A short-circuit release needs its fixed pole: the piece that attracts the plunger and stops it at the end of its stroke.

It stands on a steel yoke; measure heights from there. The yoke has a slot 2.6 mm wide that ends in a half round on the axis. A plastic guide tube, 9 mm outside at its foot, must rest on your part at height 0.9; its bore is 5.4 mm there and 5.3 mm at height 5.9. The plunger, 4.9 mm in diameter, must come to rest at 5.9. A plastic rod of 1.9 mm is fixed to the plunger and has to move freely down the axis through your part and the yoke's slot.

Loads are the plunger's blow, about 1 g at each trip, and the light clamping of the stack. We have no production lathes. 1.5 million a year.

Low-carbon C10C steel is magnetically soft and heads well. With no lathes and 1.5 million pieces a year, the shape has to come from a header: a plain stem, an upset collar and a through hole extruded from both ends and pierced.

The collar is 0.9 mm thick, which puts the guide tube at its height. At 7.4 mm across it reaches 1 mm beyond the tube's bore all round, enough to carry it, and it bridges the yoke's 2.6 mm slot so that flux enters on both sides.

The stem is 5.2 mm in diameter, 0.05 mm a side inside the tube at its tightest, and slightly larger than the plunger, so the whole plunger face meets steel. Its top is at 5.9. The 2.3 mm bore leaves 0.2 mm round the rod. Zinc plating protects it.

CAD program (OpenSCAD, mm):

```openscad
// Core.

$fn = 96;

contact_z = 17.2;
contact_t = 1;
plate_z = [contact_z + contact_t, 19.6];
yoke_t = 1;
core_z = [plate_z[1] + yoke_t, 26.5];
core_d = 5.2;
core_collar = [7.4, 0.9];  // diameter, height
core_bore = 2.3;
eps = 0.01;

// A round post of diameter d from w[0] to w[1] along z.
module post(d, w) {
    translate([0, 0, w[0]])
        cylinder(d = d, h = w[1] - w[0]);
}

difference() {
    union() {
        post(core_collar[0], [0, core_collar[1]]);
        post(core_d, [0, core_z[1] - core_z[0]]);
    }
    post(core_bore, [-eps, core_z[1] - core_z[0] + eps]);
}
```
